- Closes the cell bay under a toy, from below. Datum: x rearward from the base's centre, y sideways, z up from the floor; mm.
- Opening in the chassis: 46.2 by 22.0, centred; the chassis floor lies between z 1.5 and 2.7.
- Front edge: two slots 2.4 wide at y ±9.5 reach x −24.35 and z 4.75. Beyond them the chassis floor's top rises from z 2.8 to 2.95 at x −25.3.
- Rear edge: a recess 4.6 wide, roof at z 4.3, runs out through the rim at x 28.85. An M2 screw on x 26.1 enters a thread above; its neck is 1.5 by 3.5, its head 4 by 1.6.
- Two AAA cells lie along x at y ±5.35, z 8, up to 10.5 thick, 23 g together.
- EN IEC 62115: opened only with a tool, and the screw stays with the door.
- Falls of 0.75 m. 200,000 a year.

One screw is all the recess offers, so the front edge has to hook. Two tabs, 2.2 mm wide, pass up through the slots and reach 0.95 mm over the chassis floor beyond, with about 0.1 mm under them at the tip. The door is tilted in and swung shut.

At the rear an ear, 1.1 mm thick, lies against the recess's roof. The screw's head bears on it from z 3.2, so it ends at z 1.6, just inside the underside. The ear's hole is 1.7 mm: loose on the 1.5 mm neck, too small for the M2 thread to slip through. The screw forms its way through once and then stays.

The plate is 45.9 by 21.7 mm and 1.2 mm thick, flush with the chassis. A rib 1 mm wide and 2 mm high stiffens it in the gap between the cells. Black ABS, injection moulded; the parting steps up under tabs and ear, so no slide is needed.

The part in CadQuery (millimetres):

```python
"""Battery door."""

import math
import cadquery as cq

WALL = 1.5
DRAFT = 1.0
PLAY = 0.1
LEAD, LEAD_ANGLE = 0.3, 30  # lead-in of the screw's hole
SKIRT_R = 30.5
CHASSIS_R = SKIRT_R - WALL - 0.15
CHASSIS_BOTTOM = 1.5
CHASSIS_WALL = 1.2
FLOOR = CHASSIS_BOTTOM + CHASSIS_WALL
BAY_END = 23
BAY_OUT = 10.9
BAY_WALL = 1.1
DOOR_SCREW_X, DOOR_EAR_Z, DOOR_EAR_OUT, DOOR_EAR_THICK = 26.1, 3.2, 2.2, 1.1
DOOR_TAB_OUT, DOOR_TAB_WIDTH, DOOR_TAB_END, DOOR_TAB_Z, DOOR_TAB_THICK = 9.5, 2.2, -25.3, 3.05, 1.25
DOOR_HOLE_D = 1.7


def slope(angle):
    return math.tan(math.radians(angle))


end, out = BAY_END - 0.05, BAY_OUT - 0.03
root, tab_top, ear_top = -BAY_END - BAY_WALL + 0.1, DOOR_TAB_Z + DOOR_TAB_THICK, DOOR_EAR_Z + DOOR_EAR_THICK

door = (
    cq.Workplane("XY", origin=(0, 0, CHASSIS_BOTTOM))
    .rect(2 * end, 2 * out)
    .extrude(CHASSIS_WALL)
    .edges("|Z")
    .fillet(0.5)
)

for y in (-DOOR_TAB_OUT, DOOR_TAB_OUT):
    tab = (
        cq.Workplane("XZ", origin=(0, y, 0))
        .polyline([
            (-end + 0.6, CHASSIS_BOTTOM), (-end + 0.6, FLOOR - 0.1), (-end - 0.1, tab_top),
            (DOOR_TAB_END + 0.4, tab_top), (DOOR_TAB_END, tab_top - 0.5), (DOOR_TAB_END, DOOR_TAB_Z),
            (root, DOOR_TAB_Z), (root + 0.3, CHASSIS_BOTTOM + 0.2), (-end - 0.1, CHASSIS_BOTTOM),
        ])
        .close()
        .extrude(DOOR_TAB_WIDTH / 2, both=True)
    )
    door = door.union(tab)

ear = (
    cq.Workplane("XZ")
    .polyline([
        (end - 0.5, CHASSIS_BOTTOM), (end + 0.9, CHASSIS_BOTTOM), (end + 1, DOOR_EAR_Z),
        (CHASSIS_R - 0.4, DOOR_EAR_Z), (CHASSIS_R - 0.4, ear_top), (end - 0.3, ear_top),
    ])
    .close()
    .extrude(DOOR_EAR_OUT, both=True)
)
door = door.union(ear)

# stiffens it, between the cells
rib_height = 2.3
rib_grown = 2 * rib_height * slope(DRAFT)
rib = (
    cq.Workplane("XY", origin=(0, 0, FLOOR - 0.3))
    .rect(38 + rib_grown, 1 + rib_grown)
    .extrude(rib_height, taper=DRAFT)
)
door = door.union(rib)

bore_depth = DOOR_EAR_THICK + 1
bore = (
    cq.Workplane("XZ", origin=(DOOR_SCREW_X, 0, DOOR_EAR_Z))
    .polyline([
        (0, -PLAY), (DOOR_HOLE_D / 2 + (LEAD + PLAY) * slope(LEAD_ANGLE), -PLAY),
        (DOOR_HOLE_D / 2, LEAD), (DOOR_HOLE_D / 2, bore_depth), (0, bore_depth),
    ])
    .close()
    .revolve(360, (0, 0), (0, 1))
)

result = door.cut(bore)
```
